Please design the deck of a small indoor robot; 300 a year. Datum: centre line, front of the upright face; y rearward, mm.

- Arm servos: cases 12 x 23 at x ±37, y −28; ears, 32 long, rest on top.
- Tenons, x by y: face 16 x 3 at ±16, 1.5; braces 3 x 8 at ±18.5, 14; brackets 3 x 6 at ±38.1, 49.5 and 83.5.
- Upright sensor board, 14 x 1.6, rear at y 29; 7.5 x 2.5 header ahead, 1.4 tails behind.
- M3 screws: x −34, 12; y 39, 95.
- Power bank on top: x 20.5 to 42.5, y 4 to 100.
- Caster plate below, 31 x 35 over its round corner lobes, centred y −30.5, glued by eye; the front lobes reach y −48.
- Plugs passing through: 12.6 x 2.4 at y 11; servo plugs 7.5 x 2.4 near x ±15, y 27.
- Cup, round, 50 across, stops at y −46, between those lobes.
- Tyres from x ±45.

Pushing the face adds 1.2 N m.

Everything here is an opening in a flat plate, so I laser-cut it from 3 mm MDF. It is 86 mm wide, which leaves 2 mm to each tyre, and runs from the cup's stop at −46 to the power bank's end at 100.

The servo notches have 0.3 mm of play and open at the sides, so the cases end flush with the deck. Mortises get 0.2 mm over their tenons. The sensor board is held by its two edges in a 14.3 x 1.9 slot; a 9 x 7.5 window in the middle passes its header and tails. Servo plugs measure 7.9 mm across corners, so their holes are 10 mm. The wide plug gets a 15 x 8 window.

The weakest section runs through the lead holes and the slot, where about 52 mm of width is left: 1,200 / (52 x 9/6) = 15 MPa, against about 23 for MDF.

A scored line, 0.3 deep underneath, shows where the caster goes.

The model, in build123d:

```python
"""Base plate."""

from build123d import *

SIDES = (-1, 1)  # left, right as seen from the front; the robot drives toward -y, and y = 0 is the front of the face
SUB = Mode.SUBTRACT
MDF = 3
BASE_W, BASE_FRONT = 86, -46
BASE_CORNER = 2
BASE_REAR = 100  # flush with the power bank
SLIP = 0.3  # play of a glued part in a laser-cut opening
TAB_PLAY = 0.2
LEAD_HOLE_D, LEAD_HOLE_X, LEAD_HOLE_Y = 10, 15, 27  # pass the servo plugs
LINE_Y = 29  # rear wall of the line sensor's slot
LINE_WINDOW, TAIL_ROOM = (9, 7.5), 2.5  # opening for its header, which reaches this far behind the slot for the soldered tails
PLUG_WINDOW, PLUG_WINDOW_Y = (15, 8), 11  # lets the display's plug come off its pins
TENON_W, TENON_PITCH = 16, 32
SCORE_W, SCORE_DEPTH = 0.6, 0.3  # the scored mark outlines the caster's plate, which is glued underneath
BRACE_PITCH = 37
BRACE_TENON, BRACE_TENON_AT = 8, 11
SERVO_L = 23
SERVO_W = 12
SERVO_MID = SERVO_L / 2 - SERVO_W / 2  # from the shaft to the middle of the case
EAR_Z = 16
EAR_T = 2.5
BOSS_TOP = 26.5
HUB_GAP = 0.4
ARM_X, ARM_Y = BASE_W / 2 - SERVO_W / 2, -33.5
WHEEL_W = 8
TRACK = 98
AXLE_Y = 72
DRIVE_X = TRACK / 2 - WHEEL_W / 2 - HUB_GAP - BOSS_TOP  # bottom of a drive servo, which lies flat under the deck
BRACKET_TENON = 6
BRACKET_TENON_PITCH = 34
BRACKET_X, BRACKET_Y = DRIVE_X + EAR_Z + EAR_T + MDF / 2, AXLE_Y - SERVO_MID
CASTER_Y = -30.5
CASTER_HOLES = (21, 25)
LOBE_R = 5
PIN_PITCH = 2.54
PCB = 1.6
LINE_BOARD = (14, 32)
CARRIER_L = 66
CARRIER_AT = (-11, BASE_REAR - CARRIER_L / 2)
MOUNT_PITCH = (46, 56)
SPACER_HOLE = 3.4


def row(count, pitch=PIN_PITCH):
    """Places of count openings about their middle."""
    return [(k - (count - 1) / 2) * pitch for k in range(count)]


def scores(lines, z):
    """Marks of the laser's width along straight centre lines."""
    with BuildSketch(Plane.XY.offset(z)) as marks:
        for line in lines:
            for (x0, y0), (x1, y1) in zip(line, line[1:]):
                with Locations(((x0 + x1) / 2, (y0 + y1) / 2)):
                    Rectangle(abs(x1 - x0) + SCORE_W, abs(y1 - y0) + SCORE_W)
    return marks.sketch


MOUNTS = [(x, y) for x in row(2, MOUNT_PITCH[0]) for y in row(2, MOUNT_PITCH[1])]


def base_marks():
    """Centre line of the mark under the deck: the sides and rear of the caster's plate."""
    x, y = (pitch / 2 + LOBE_R + SCORE_W / 2 for pitch in CASTER_HOLES)
    return [[(-x, CASTER_Y), (-x, CASTER_Y + y), (x, CASTER_Y + y), (x, CASTER_Y)]]


with BuildPart() as base:
    with BuildSketch():
        with Locations((0, (BASE_FRONT + BASE_REAR) / 2)):
            RectangleRounded(BASE_W, BASE_REAR - BASE_FRONT, BASE_CORNER)
        # notches for the SG90 arm servos, whose ears lie on the deck
        with Locations(*[(s * ARM_X, ARM_Y + SERVO_MID) for s in SIDES]):
            Rectangle(SERVO_W + SLIP, SERVO_L + SLIP, mode=SUB)
        # mortises for the face, its braces and the drive servos' brackets
        with Locations(*[(x, MDF / 2) for x in row(2, TENON_PITCH)]):
            Rectangle(TENON_W + TAB_PLAY, MDF + TAB_PLAY, mode=SUB)
        with Locations(*[(x, MDF + BRACE_TENON_AT) for x in row(2, BRACE_PITCH)]):
            Rectangle(MDF + TAB_PLAY, BRACE_TENON + TAB_PLAY, mode=SUB)
        with Locations((0, BRACKET_Y)), GridLocations(2 * BRACKET_X, BRACKET_TENON_PITCH, 2, 2):
            Rectangle(MDF + TAB_PLAY, BRACKET_TENON + TAB_PLAY, mode=SUB)
        # the slot holds both edges of the line sensor's board; the window passes its header in front and the tails behind
        with Locations((0, LINE_Y)):
            Rectangle(LINE_BOARD[0] + SLIP, PCB + SLIP, align=(Align.CENTER, Align.MAX), mode=SUB)
        with Locations((0, LINE_Y + TAIL_ROOM)):
            Rectangle(*LINE_WINDOW, align=(Align.CENTER, Align.MAX), mode=SUB)
        with Locations((0, PLUG_WINDOW_Y)):
            RectangleRounded(*PLUG_WINDOW, BASE_CORNER, mode=SUB)
        with Locations(*[(s * LEAD_HOLE_X, LEAD_HOLE_Y) for s in SIDES]):
            Circle(LEAD_HOLE_D / 2, mode=SUB)
        with Locations(CARRIER_AT), Locations(*MOUNTS):
            Circle(SPACER_HOLE / 2, mode=SUB)
    extrude(amount=MDF)
    extrude(scores(base_marks(), 0), amount=SCORE_DEPTH, mode=SUB)

result = base.part
```
